Design the 1,985 mm side member of a solar module's frame, 1,000,000 a year, for outdoor use. Measured from its front and outer faces, it holds a 4.7 mm glass laminate that starts 3.5 mm back and 3 mm in, bedded in silicone. It meets the end members at square corners, where keys enter it: 10.08 mm thick and 21.9 mm high, 1.36 mm in and 10.6 mm back, reaching 44 mm from the corner, with a locking notch from 24 to 30.3 mm. Its back rests on racking 35 mm behind the front, on M8 bolts 22 mm in, at 395 and 700 mm either side of mid-length and up to 2.5 mm out; M4 earth lugs sit on the same line at 100 mm. Snow pushes it back with 943 N at each end, plus a line load rising from nothing at each corner to 3.19 N/mm at 591 mm and level between.

The worst overhang runs from the outer bolt to the corner: 943 N x 0.2925 m plus 22 N·m of line load makes 298 N·m. I use a constant section extruded in 6061-T6 and anodised, with a closed chamber behind the glass groove. At the bolt slot it keeps about 1.95 cm³, so the stress is 153 MPa against a yield near 240 MPa.

The groove is 5.7 mm wide, leaving 0.5 mm of silicone on each face of the laminate, and shallow recesses take the surplus. The chamber is 10 x 22.1 mm, so the key presses in by 0.08 mm across its ribs, and small corner reliefs clear its sawn edges. Two dimples at each end are punched 0.7 mm into the key's notch.

The ends are mitred at 45 degrees. Slots of 9 x 14 mm in the 2.4 mm flange give the bolts 3 mm either way lengthwise. Earth holes are 4.2 mm, and a 5 mm hole near each end drains the chamber.

CAD program (FreeCAD, mm):

```python
"""Long rail."""

import FreeCAD as App
import Part
from FreeCAD import Vector

LENGTH = 1985
FACE = 18
FACE_BEVEL = (4, 0.8)
DEPTH, WALL, LIP, SHELF, CHAMBER, FLANGE, FLANGE_T = 35, 1.4, 3, 1.8, 10, 33, 2.4
RECESS, LIP_RECESS, SHELF_RECESS, EDGE_R = (5, 0.5), 10, 6, 0.4
SLOT_L, SLOT_W, SLOT_SPANS, HOLE_LINE = 14, 9, (790, 1400), 22
EARTH_D, EARTH_SPAN = 4.2, 200  # for M4 earth lugs
DRAIN_D, DRAIN_END, DRAIN_LINE = 5, 60, WALL + CHAMBER / 2
KEY_LEG = 44
KEY_PLAY = 0.2
KEY_RELIEF = 0.5
RIB_PITCH = 5
RIB_L = 3.7
NOTCH = 3
DIMPLE_D, DIMPLE_H, DIMPLE_PITCH = 5, 0.7, 10
DIMPLE_END = KEY_LEG - (NOTCH - 1) * RIB_PITCH - RIB_L - DIMPLE_D / 2
GLASS_T = 3.2
FRONT_T = 0.45
REAR_T = 0.66
SEAL_T = 0.5
BACKSHEET_PLIES = {"primer": 0.025, "PET": 0.3, "PVDF": 0.025}  # from the encapsulant to the weather
BACKSHEET_T = round(sum(BACKSHEET_PLIES.values()), 2)
BOND = 0.02  # drawn each side of the front film, which in truth wets glass and cells without a gap
GLASS_Z = LIP + SEAL_T
FRONT_Z = GLASS_Z + GLASS_T + BOND
CELL_Z = FRONT_Z + FRONT_T + BOND
BACKSHEET_Z = CELL_Z + REAR_T
BACK_Z = BACKSHEET_Z + BACKSHEET_T
SHELF_Z = BACK_Z + SEAL_T
CHAMBER_Z = SHELF_Z + SHELF
CHAMBER_H = DEPTH - FLANGE_T - CHAMBER_Z
KEY_Z, KEY_H = CHAMBER_Z + KEY_PLAY / 2, CHAMBER_H - KEY_PLAY
SLOT_XS = sorted(side * span / 2 for span in SLOT_SPANS for side in (-1, 1))


def rail_section():
    """Inward from the outer face, and back from the front: lip, groove, chamber, flange."""
    inner, floor = 2 * WALL + CHAMBER, DEPTH - FLANGE_T
    # recesses for surplus silicone
    width, depth = RECESS
    base, top = width / 2, width / 2 - depth
    points = [(0, 0), (FACE - FACE_BEVEL[0], 0), (FACE, FACE_BEVEL[1]), (FACE, LIP),
              (LIP_RECESS + base, LIP), (LIP_RECESS + top, LIP - depth),
              (LIP_RECESS - top, LIP - depth), (LIP_RECESS - base, LIP),
              (WALL, LIP), (WALL, SHELF_Z),
              (SHELF_RECESS - base, SHELF_Z), (SHELF_RECESS - top, SHELF_Z + depth),
              (SHELF_RECESS + top, SHELF_Z + depth), (SHELF_RECESS + base, SHELF_Z),
              (FACE, SHELF_Z), (FACE, CHAMBER_Z), (inner, CHAMBER_Z), (inner, floor), (FLANGE, floor),
              (FLANGE, DEPTH), (0, DEPTH)]
    outline = Part.makePolygon([Vector(0, y, z) for y, z in points + points[:1]])

    left, right, r = WALL, WALL + CHAMBER, KEY_RELIEF

    def line(y1, z1, y2, z2):
        return Part.LineSegment(Vector(0, y1, z1), Vector(0, y2, z2)).toShape()

    def relief(y, z, r):  # room for the key's sawn edges
        return Part.Arc(Vector(0, y - r, z), Vector(0, y, z - r), Vector(0, y + r, z)).toShape()

    chamber = Part.Wire([
        relief(left + r, CHAMBER_Z, r),
        line(left + 2 * r, CHAMBER_Z, right - 2 * r, CHAMBER_Z),
        relief(right - r, CHAMBER_Z, r),
        line(right, CHAMBER_Z, right, floor),
        relief(right - r, floor, -r),
        line(right - 2 * r, floor, left + 2 * r, floor),
        relief(left + r, floor, -r),
        line(left, floor, left, CHAMBER_Z),
    ])
    return Part.Face(outline), Part.Face(chamber)


def mitred(section, length):
    outline, chamber = section
    over = 1  # the blank is longer than the rail, and the mitres trim it
    start, run = Vector(-length / 2 - over, 0, 0), Vector(length + 2 * over, 0, 0)
    bar = outline.translated(start).extrude(run)
    bar = bar.makeFillet(EDGE_R, [e for e in bar.Edges if e.BoundBox.XLength > length])
    bar = bar.cut(chamber.translated(start).extrude(run))
    long, short = length / 2 + over, length / 2 - FLANGE - over
    mitres = Part.Face(Part.makePolygon([
        Vector(-long, -over, -over), Vector(long, -over, -over),
        Vector(short, FLANGE + over, -over), Vector(-short, FLANGE + over, -over),
        Vector(-long, -over, -over),
    ])).extrude(Vector(0, 0, DEPTH + 2 * over))
    return bar.common(mitres)


def flange_hole(x, y, diameter):
    return Part.makeCylinder(diameter / 2, FLANGE_T, Vector(x, y, DEPTH - FLANGE_T))


def flange_slot(x, y):
    r, half, z = SLOT_W / 2, (SLOT_L - SLOT_W) / 2, DEPTH - FLANGE_T
    a, b = Vector(x - half, y - r, z), Vector(x + half, y - r, z)
    c, d = Vector(x + half, y + r, z), Vector(x - half, y + r, z)
    wire = Part.Wire([
        Part.LineSegment(a, b).toShape(),
        Part.Arc(b, Vector(x + half + r, y, z), c).toShape(),
        Part.LineSegment(c, d).toShape(),
        Part.Arc(d, Vector(x - half - r, y, z), a).toShape(),
    ])
    return Part.Face(wire).extrude(Vector(0, 0, FLANGE_T))


def rail(length, crimped):
    bar = mitred(rail_section(), length)
    bar = bar.cut([flange_hole(side * (length / 2 - DRAIN_END), DRAIN_LINE, DRAIN_D) for side in (-1, 1)])
    if crimped:  # the chamber's inner wall is punched into each key's notch, which also bonds them for earth
        def dimples(y):
            return [Part.makeCylinder(DIMPLE_D / 2, DIMPLE_H,
                                      Vector(side * (length / 2 - DIMPLE_END), y,
                                             KEY_Z + KEY_H / 2 + row * DIMPLE_PITCH / 2),
                                      Vector(0, -1, 0))
                    for side in (-1, 1) for row in (-1, 1)]

        bar = bar.fuse(dimples(WALL + CHAMBER)).removeSplitter()
        bar = bar.cut(dimples(2 * WALL + CHAMBER))
    return bar


crimped = True

bar = rail(LENGTH, crimped)
holes = [flange_slot(x, HOLE_LINE) for x in SLOT_XS]
holes += [flange_hole(side * EARTH_SPAN / 2, HOLE_LINE, EARTH_D) for side in (-1, 1)]

result = bar.cut(holes).removeSplitter()
Part.show(result)
```
